A flame detector stands up through the lid of a laboratory instrument and runs at up to 350 °C. It needs a cover that keeps fingers off, lets the flame's exhaust out and lets warm air rise from inside the lid. Users take it off by hand to clean the detector and wipe it with ethanol. We need 1,500 a year.

From the detector's axis and the lid's top face:
- The opening in the lid is 94 mm across.
- M3 thumb screws go into the lid 56 mm in front of and behind the axis.
- The exhaust tube is 15.8 mm outside with a 9 mm bore, and ends 38.2 mm up.
- A 28 mm nut reaches 20 mm up.
- An igniter points rearward 31 mm up and ends 17 mm from the axis; its wire needs room to turn down.
- The whole instrument may be no more than 50 mm higher here than the lid.

This is a guard and a chimney in one, and round, so I spin it from a 1 mm disc of aluminium 3003, which forms easily. Powder coat stands the wiping.

An open cone suits spinning because it slips straight off the former. Inside it narrows from 48 mm radius at the lid to 19 mm at the top, with 3 mm radii at the bends. At the igniter's height about 27 mm of radius is left, 10 mm beyond its end, for the wire. The cover is 44 mm high, which leaves nearly 5 mm above the exhaust tube.

An 8 mm hole sits over the tube's 9 mm bore. Eight 5 mm holes round it let out the air that rises past the detector, and any exhaust that misses the middle hole. All nine keep fingertips off the detector: the hot tube ends 5.8 mm below the cover's outer face, and by ISO 13857 5 mm is enough behind a round hole of up to 8 mm. A 10 mm hole would clear the whole bore, but a finger can reach up to 20 mm through it, 14.2 mm more than there is.

A flat rim out to 62 mm radius rests on the lid and carries two 3.4 mm screw holes, drilled in a jig after spinning.

The part in CadQuery (millimetres):

```python
"""Detector cover. A chimney: air from inside the lid rises through it, round the hot detector.

Drawn upside down: its top lies on z = 0, and the rim's face that rests on the lid on z = COWL_H.
"""

from math import atan2, cos, sin, tan
import cadquery as cq

SIDES = (1, -1)
T = 1
CLEAR = {2: 2.4, 2.5: 2.9, 3: 3.4, 4: 4.5}
COWL_R, COWL_TOP_R, COWL_RIM_R, COWL_H = 48, 19, 62, 44  # the detector's cover
COVER_SCREWS = [(0, s * 56) for s in SIDES]
BEND_R = 3  # on the inside of the cover
EXHAUST_R = 4  # through a larger hole a finger could reach the hot exhaust tube

SLOPE = atan2(COWL_H - T, COWL_R - COWL_TOP_R)
TOP_BEND = (COWL_TOP_R - BEND_R * tan(SLOPE / 2), T + BEND_R)  # centres of the two bends
RIM_BEND = (COWL_R + BEND_R * tan(SLOPE / 2), COWL_H - BEND_R)


def on_slope(centre, r):
    """The point where a bend runs into the slope; r is negative for a bend that lies outside the cone."""
    return centre[0] + r * sin(SLOPE), centre[1] - r * cos(SLOPE)


def cowl_profile():
    """The wall of the detector's cover, from its top, which lies on z = 0, out to its rim."""
    return (
        cq.Workplane("XZ")
        .moveTo(EXHAUST_R, 0)
        .lineTo(TOP_BEND[0], 0)
        .tangentArcPoint(on_slope(TOP_BEND, BEND_R + T), relative=False)
        .lineTo(*on_slope(RIM_BEND, -(BEND_R - T)))
        .tangentArcPoint((RIM_BEND[0], COWL_H - T), relative=False)
        .lineTo(COWL_RIM_R, COWL_H - T)
        .lineTo(COWL_RIM_R, COWL_H)
        .lineTo(RIM_BEND[0], COWL_H)
        .tangentArcPoint(on_slope(RIM_BEND, -BEND_R), relative=False)
        .lineTo(*on_slope(TOP_BEND, BEND_R))
        .tangentArcPoint((TOP_BEND[0], T), relative=False)
        .lineTo(EXHAUST_R, T)
        .close()
    )


vents = cq.Workplane("XY").polarArray(12, 0, 360, 8).circle(5 / 2).extrude(T)
screws = (
    cq.Workplane("XY", origin=(0, 0, COWL_H))
    .pushPoints(COVER_SCREWS)
    .circle(CLEAR[3] / 2)
    .extrude(-T)
)

result = cowl_profile().revolve(360, (0, 0), (0, 1)).cut(vents).cut(screws)
```
